Datum: the centre of a force sensor's outer face in a robot thumb's tip; z points out of the pad, y toward the thumb's end.

- The part is the thumb's soft gripping face, and the grounded plate over four capacitive electrodes.
- It is carried by a plate on the sensor, 2.5 mm thick, 18 mm wide, from y −9.4 to 10, with 7.5 mm corners at the end. From y −2.9 it narrows to 14.35 mm at the root, with 1.5 mm corners there.
- The sensor is 16 × 16 × 4 mm, with 2.5 mm corners at the root and 3.5 mm corners at the end.
- On the plate lies a board, 15 × 10 × 0.8 mm, centred. Its electrodes are 7.2 mm apart across and 4.7 mm along, with a 0 V land between their two columns.
- A flexible circuit enters at the root on the centre line, in a 3.2 mm wide channel of the plate.
- The thumb's body has a rim at z −2.2 and a step at y −11.3. Touching either would falsify the sensor.
- The gripping face is wanted at z 8.5.
- Load 20 N; indoors; 100 a year.

All force must reach the sensor, so the skin hangs on the plate alone. It is a moulded cap of carbon-loaded NBR: soft to grip with, and conductive enough to serve as the electrodes' second plate. It is bonded to plate and board, and conductive adhesive ties its middle rib to the 0 V land.

Its wall is 1.5 mm thick round the plate. The skirt runs down to z −1.9, which covers the sensor's sides yet stays 0.3 mm off the body's rim. At the root 0.4 mm remains to the step, and 0.17 mm to the sensor's corners.

Inside, a pocket holds the board with 0.1 mm of play a side. Four air cells of 6.0 × 3.5 mm, 0.2 mm deep, lie over the electrodes and narrow under pressure. Each recess is smaller than the one before it, so the core leaves the mould freely.

A notch 3.2 mm wide, open at the skirt's edge, lets the skin slip down over the flexible circuit. Outside, the face is flat in the middle, with a bevel 3 mm wide and 3.8 mm high round it and a softened edge.

The model, in build123d:

```python
"""Thumb skin. The origin lies 15 mm from the datum toward the thumb's root, so the sensor's centre is at y = 15; z is the datum's."""

import math
from build123d import *

TACTILE = 0.8
PAD_BOARD = (15, 10)
CELL_GAP = 0.2
CELL_RIB = 1.2
PAD_ROWS = 2
TIP_HALF = 10.5
TIP_LENGTH = 26.5
TIP_ROUND = 9
TIP_RIM = -1.3
TIP_FLOOR = 0.5
SKIN_START = 4.1
THUMB_FACE = -12
SENSOR, SENSOR_Z, CORE = (16, 16, 4), 15, 2.5
Z = Vector(0, 0, 1)
UP, DOWN = (Align.CENTER, Align.CENTER, Align.MIN), (Align.CENTER, Align.CENTER, Align.MAX)
CUT = Mode.SUBTRACT


def plan(z):
    return Plane.XY.offset(z)


def plus(a, b):
    return (a[0] + b[0], a[1] + b[1])


def turned(p, angle):
    c, s = math.cos(math.radians(angle)), math.sin(math.radians(angle))
    return (p[0] * c - p[1] * s, p[0] * s + p[1] * c)


def heading(a, b=(0, 0)):
    return math.degrees(math.atan2(a[1] - b[1], a[0] - b[0]))


def wrapped(circles):
    """The face inside a string drawn anticlockwise round circles (u, v, r); a negative r makes a hollow, 0 a corner."""
    lines = []
    for a, b in zip(circles, circles[1:] + circles[:1]):
        way = heading(b, a) - math.degrees(math.asin((b[2] - a[2]) / math.dist(a[:2], b[:2])))
        lines.append((plus(a, turned((0, -a[2]), way)), plus(b, turned((0, -b[2]), way)), way))
    edges = []
    for (start, end, way), following in zip(lines, lines[1:] + lines[:1]):
        if math.dist(start, end) > 1e-5:
            edges.append(Edge.make_line(start, end))
        if math.dist(end, following[0]) > 1e-5:
            edges.append(Edge.make_tangent_arc(end, turned((1, 0), way), following[0]))
    return Face(Wire(edges))


def rounded(corners):
    """The face of an anticlockwise polygon (u, v), whose corners (u, v, r) are rounded."""
    circles = []
    for before, p, after in zip(corners[-1:] + corners[:-1], corners, corners[1:] + corners[:1]):
        bend = (heading(after, p) - heading(p, before) + 180) % 360 - 180
        r = math.copysign(p[2], bend) if len(p) > 2 else 0
        circles.append((*plus(p, turned((0, r / math.cos(math.radians(bend / 2))), heading(p, before) + bend / 2)), r))
    return wrapped(circles)


def both(half):
    """An outline that is symmetric about u = 0, from its right half, bottom to top."""
    return half + [(-p[0], *p[1:]) for p in half[::-1] if p[0]]


def span(u0, u1, v0, v1, r=0):
    u0, u1, v0, v1 = min(u0, u1), max(u0, u1), min(v0, v1), max(v0, v1)
    return rounded([(u0, v0, r), (u1, v0, r), (u1, v1, r), (u0, v1, r)])


def edges_at(part, axis, *places):
    """The edges that lie flat at these coordinates."""
    return [e for e in part.edges() if any(all(abs((e @ t).dot(axis) - v) < 1e-4 for t in (0, 0.3, 0.6, 1)) for v in places)]


def tip_outline(inset=0.0):
    """A fingertip's pad from the front, in (x, y)."""
    half = TIP_HALF - inset
    return rounded(both([(half - 2.2 + 0.25 * inset, SKIN_START + inset, 1.5), (half, SKIN_START + 8, 15 - inset), (half, TIP_LENGTH - inset, TIP_ROUND - inset)]))


CORE_Y = TIP_FLOOR - SENSOR[2]
SKIRT = CORE_Y - TIP_RIM + 0.3


def cells(size, rows):
    """The middles of a tactile board's two columns of electrodes, and the size of one."""
    pitch = size[0] / 2 - CELL_RIB / 4, (size[1] - CELL_RIB / 2) / rows
    return [(s * pitch[0] / 2, s * ((rows - 1) / 2 - k) * pitch[1]) for s in (1, -1) for k in range(rows)], (pitch[0] - CELL_RIB, pitch[1] - CELL_RIB)


def air_cells(size, rows, y=0):
    middles, (width, height) = cells(size, rows)
    return [span(u - width / 2, u + width / 2, y + v - height / 2, y + v + height / 2, 0.5) for u, v in middles]


face = CORE_Y - THUMB_FACE

skirt, shoulder = SKIRT, face - 3.8
with BuildPart() as skin:
    with BuildSketch(plan(skirt)):
        add(tip_outline())
    extrude(amount=shoulder - skirt)
    loft([plan(shoulder) * tip_outline(), plan(face) * tip_outline(3)], ruled=True)
    fillet(edges_at(skin, Z, face), 2)
    with BuildSketch(plan(CORE)):
        add(tip_outline(1.5))
    extrude(amount=-5, mode=CUT)
    with Locations((0, SENSOR_Z, CORE)):
        Box(PAD_BOARD[0] + 0.2, PAD_BOARD[1] + 0.2, TACTILE, align=UP, mode=CUT)
    with BuildSketch(plan(CORE + TACTILE)):
        add(air_cells(PAD_BOARD, PAD_ROWS, SENSOR_Z))
    extrude(amount=CELL_GAP, mode=CUT)
    with Locations((0, SKIN_START, CORE + 1.2)):  # notch for the flexible circuit
        Box(3.2, 3.4, 10, align=DOWN, mode=CUT)

result = skin.part
```
